All keys of a hand-held remote in one piece, please. Each press must close a printed comb on the board, spring back by itself and feel like a click. 50,000 a year; sticky fingers, no sealing needed.

Origin at the remote's middle, z from its underside:

- Board: top z = 8.6, x −9 to 60, y ±15.6. Combs at (5, 0), at x = −4.3, 14 and 54.5 with y = ±8, at (34.5, 0), and four more 8.6 round that last one.
- Shell: outside z = 15, inside 13.6. Round holes of 7.8 over the seven single combs and one of 25.4 at (34.5, 0), for a four-way key with an OK key in its middle. Its ribs press down at z = 9.6.
- Bosses of 4.6 pass through to the board at (5, ±12.6) and (46.5, ±12.6). A lamp's leads stand at (57.5, 0).

OK must never trigger one of the four directions.

Silicone can be key, spring and seat at once, so the pad is pressed as one mat, 1 mm thick, with the keys standing on it.

Each key is 7.4 across, 0.2 clear of its hole all round, and rises 0.9 above the shell. At its foot a sloping web, about 0.55 thick, joins it to the mat. Pressed, the web folds and gives the click; released, it lifts the key again. Under each key a pill of 4 hangs 0.7 above its comb.

The four-way key is a ring of 25 with a bore of 13 and four pills. The OK key, 8 across, stands in its middle on a folding web like the single keys', with the same gap of 0.7 under its pill. The web's foot, 1.5 wide, stands on the board round OK, and a like web climbs from it to the ring's bore. The ring's pills are 2.8 across: at 3 they would touch that web's root, 8.6 − 1.5 = 7.1 from the middle.

Hung from the ring in a flat skin, OK would miss the click: such a skin stretches, but does not fold. A push on a direction could also close OK: if the ring tips about its far edge, the middle sinks by 0.7 × 12.5 / (12.5 + 8.6) = 0.41, and OK's pill would have to hang lower than the ring's four to land before them. The foot holds the middle up, and takes OK's own push to the board instead of to the ring. The ring's top also slopes down to the shell's face at its bore. So OK, pressed by 0.7, still stands 0.9 − 0.7 = 0.2 above that edge, and keeps the fingertip off it.

Holes of 4.9 pass the shell's bosses, which also locate the mat, and one of 6 clears the lamp's leads.

The air under the keys needs a way out: if the mat lay flat on the board round every room, a full press would squeeze a single key's air by some 40%. That would stiffen the key, and what leaked out would hold it down afterwards. So three grooves, 2 wide and 0.3 deep, run along the mat's underside at y = −8, 0 and 8. They link all the rooms with each other and with the mat's edge; the middle one also crosses OK's foot.

The part in build123d (millimetres):

```python
"""Keypad. Each key stands on a thin web that folds, and brings its pill down on a comb of the board. The pills' carbon print is left off"""

import math
from build123d import *

def polar(r, angle, about=(0, 0)):
    return about[0] + r * math.cos(math.radians(angle)), about[1] + r * math.sin(math.radians(angle))


DRAFT = 0.6
BOSS_S = 4.6
REMOTE_H = 15
KEY_D, KEYS = 7.4, [(x, y) for x in (54.5, 14, -4.3) for y in (-8, 8)] + [(5, 0)]
RING_KEY, RING_KEY_D, RING_BORE, MIDDLE_KEY_D = (34.5, 0), 25, 13, 8
KEY_PADS, REMOTE_LED_X = KEYS + [RING_KEY] + [polar(8.6, 90 * k, RING_KEY) for k in range(4)], 57.5
REMOTE_SCREWS = [(x, y) for x in (5, 46.5) for y in (-12.6, 12.6)]
REMOTE_BOARD, Z_REMOTE_BOARD = (-9, 60, -15.6, 15.6), (7.4, 8.6)


def flat_face(edges):
    face = Face(Wire(edges))
    return face if face.normal_at().Z > 0 else -face


def outline(*corners):
    """A sketch through corners (x, y), or (x, y, radius) where one is rounded."""
    points, runs = [Vector(c[0], c[1]) for c in corners], []
    for k, (corner, p) in enumerate(zip(corners, points)):
        r = corner[2] if len(corner) > 2 else 0
        a, b = (points[k - 1] - p).normalized(), (points[(k + 1) % len(points)] - p).normalized()
        half = math.radians(a.get_angle(b)) / 2
        runs.append([p + a * (r / math.tan(half)), p + (a + b).normalized() * (r / math.sin(half) - r), p + b * (r / math.tan(half))] if r else [p])
    edges = []
    for run, following in zip(runs, runs[1:] + runs[:1]):
        if len(run) > 1:
            edges.append(Edge.make_three_point_arc(*run))
        if (run[-1] - following[0]).length > 1e-6:
            edges.append(Edge.make_line(run[-1], following[0]))
    return flat_face(edges)


def rect(x0, x1, y0, y1, r=0):
    return outline((x0, y0, r), (x1, y0, r), (x1, y1, r), (x0, y1, r))


def disc(d, x=0, y=0):
    return flat_face([Edge.make_circle(d / 2, Plane((x, y, 0)))])


def discs(d, places):
    return [disc(d, x, y) for x, y in places]


def prism(sketch, z0, z1, angle=DRAFT, on=Plane.XY):
    """Extrudes sketches from z0, where they have their size, to z1; they narrow on the way by the draft angle."""
    solids = []
    for face in [f for s in (sketch if isinstance(sketch, list) else [sketch]) for f in s.faces()]:
        with BuildPart() as body:
            extrude(Pos(0, 0, z0) * face, z1 - z0, dir=(0, 0, 1))
            if angle:
                draft(body.faces().filter_by(lambda f: abs(f.normal_at().Z) < 0.1), Plane((0, 0, z0), z_dir=(0, 0, z1 - z0)), angle)
        solids.append(on.location * body.part.solid())
    return solids


def pad(sketch, z0, z1, angle=DRAFT, on=Plane.XY):
    add(prism(sketch, z0, z1, angle, on))


def pocket(sketch, z0, z1, angle=DRAFT, on=Plane.XY):
    add(prism(sketch, z0, z1, angle, on), mode=Mode.SUBTRACT)


def holes(d, places, z0, z1, on=Plane.XY):
    pocket(discs(d, places), z0, z1, 0, on)


def spun(*corners):
    """The solid that a profile of (radius, z) corners sweeps about z."""
    with BuildPart() as body:
        revolve(Plane.XZ * outline(*corners), Axis.Z)
    return body.part.solid()


low, mat, top = Z_REMOTE_BOARD[1], Z_REMOTE_BOARD[1] + 1, REMOTE_H + 0.9
ceiling, r, b, m = mat + 0.8, RING_KEY_D / 2, RING_BORE / 2, MIDDLE_KEY_D / 2

def room(radius):
    return spun((0, low), (radius + 0.5, low), (radius + 0.45, mat - 0.15), (radius - 0.6, ceiling), (0, ceiling))

def key(radius):
    return spun((0, mat), (radius + 1.1, mat), (radius, mat + 1), (radius, top, 0.6), (0, top))

ring = spun((b - 1.1, mat), (r + 1.1, mat), (r, mat + 1), (r, top, 0.6), (b, top - 0.9), (b, mat + 1))  # dished, so that a finger on OK stays off it
ring_room = spun((b - 0.5, low), (r + 0.5, low), (r + 0.45, mat - 0.15), (r - 0.6, ceiling), (b + 0.6, ceiling), (b - 0.45, mat - 0.15))  # leaves a foot round the middle key
with BuildPart() as keypad:
    pad(rect(REMOTE_BOARD[0] - 0.8, *REMOTE_BOARD[1:], 1), low, mat, 0)
    add([Pos(x, y) * key(KEY_D / 2) for x, y in KEYS] + [Pos(*RING_KEY) * key(m), Pos(*RING_KEY) * ring])
    add([Pos(x, y) * room(KEY_D / 2) for x, y in KEYS] + [Pos(*RING_KEY) * room(m), Pos(*RING_KEY) * ring_room], mode=Mode.SUBTRACT)
    pad(discs(4, KEYS + [RING_KEY]), ceiling, low + 0.7, 0)
    pad(discs(2.8, KEY_PADS[-4:]), ceiling, low + 0.7, 0)  # the ring's four stand clear of its inner web
    holes(BOSS_S + 0.3, REMOTE_SCREWS, low, mat)
    holes(6, [(REMOTE_LED_X, 0)], low, mat)  # clears the lamp's leads
    pocket([rect(REMOTE_BOARD[0] - 2, REMOTE_BOARD[1] + 1, y - 1, y + 1) for y in (-8, 0, 8)], low, low + 0.3, 0)  # let the air out from under the keys

result = keypad.part
```
